Under a stool, one long rail keeps the two end frames from sliding apart. People will rest a foot on it. Positions are measured from its middle.

- At each end it enters a side stretcher, whose axis is 169 mm from the middle and which is 26 mm thick there.
- The socket is round, 14 mm across, with its floor 4 mm past the side stretcher's axis. The rail's end should seat on that floor.
- A 4 mm wood screw comes through the floor on the rail's axis and runs 38 mm into it.
- Spreading legs pull it with 210 N.
- A foot presses down with 300 N at the middle.
- It is touched by shoes and bare feet, in heated rooms.
- 3,000 a year are needed.

A foot at the middle is the hard case: 300 N on a 338 mm span gives 25 N m. A plain 13.9 mm rod, the size that fits the sockets, would see 96 MPa, and oak breaks at about 90. So the rail thickens from its ends to about 25 mm at the middle, where the stress is 16 MPa. A long blend of 1,700 mm radius keeps the swell smooth underfoot.

The ends are 13.9 mm tenons, plain for 18 mm, with 0.1 mm of play for glue and a 1 mm lead-in. Overall length is 346 mm, so both ends seat on their socket floors.

Screws hold less well in end grain, so the full 38 mm of screw is used. A pilot hole of 2.8 mm, 39 mm deep, keeps the tenon from splitting and leaves 5.5 mm of wood around it. The rail is turned from oak on a CNC lathe, with equal ends, and the pilot holes are drilled in a jig.

The model, in CadQuery:

```python
"""Centre stretcher."""

from math import radians, tan
import cadquery as cq

HEIGHT = 450
GLUE_PLAY = 0.1  # comes off every tenon and pin
TENON_LEAD = 1  # chamfer on the end of every tenon and pin
TENON_X = 108
RAKE = 11.5
STRETCHER_Z = 150
CENTRE_SOCKET_D = 14
CENTRE_SWELL_D, CENTRE_SWELL_R = 30, 1700
CENTRE_TENON_L, CENTRE_PAST_AXIS = 18, 4  # the tenon's plain length, and how far it ends beyond the side stretcher's axis
PILOT_D = 2.8
PILOT_DEPTH = 39
FOOT_X = TENON_X + HEIGHT * tan(radians(RAKE))
SOCKET_X = FOOT_X - STRETCHER_Z * tan(radians(RAKE))
CENTRE_L = 2 * (SOCKET_X + CENTRE_PAST_AXIS)


def stretcher_stations(length, socket_d, tenon_l, swell_d):
    """(diameter, z) along a stretcher: lead-in, plain tenon, taper, and the same again."""
    d, end = socket_d - GLUE_PLAY, length / 2
    half = [(d, end - tenon_l), (d, end - TENON_LEAD), (d - 2 * TENON_LEAD, end)]
    return [(d, -z) for d, z in reversed(half)] + [(swell_d, 0)] + half


def spindle(stations, swell_r=0):
    """A turning about Z through the stations; swell_r blends the widest one."""
    points = [(0, stations[0][1]), *[(d / 2, z) for d, z in stations], (0, stations[-1][1])]
    profile = cq.Sketch().polygon(points + points[:1])
    if swell_r:
        profile = profile.vertices(">X").fillet(swell_r).reset()
    return cq.Workplane("XZ").placeSketch(profile).revolve(360, (0, 0), (0, 1))


stretcher = (
    spindle(stretcher_stations(CENTRE_L, CENTRE_SOCKET_D, CENTRE_TENON_L, CENTRE_SWELL_D), CENTRE_SWELL_R)
    .faces(">Z").workplane(origin=(0, 0, 0)).hole(PILOT_D, PILOT_DEPTH)
    .faces("<Z").workplane(origin=(0, 0, 0)).hole(PILOT_D, PILOT_DEPTH)
)

result = stretcher
```
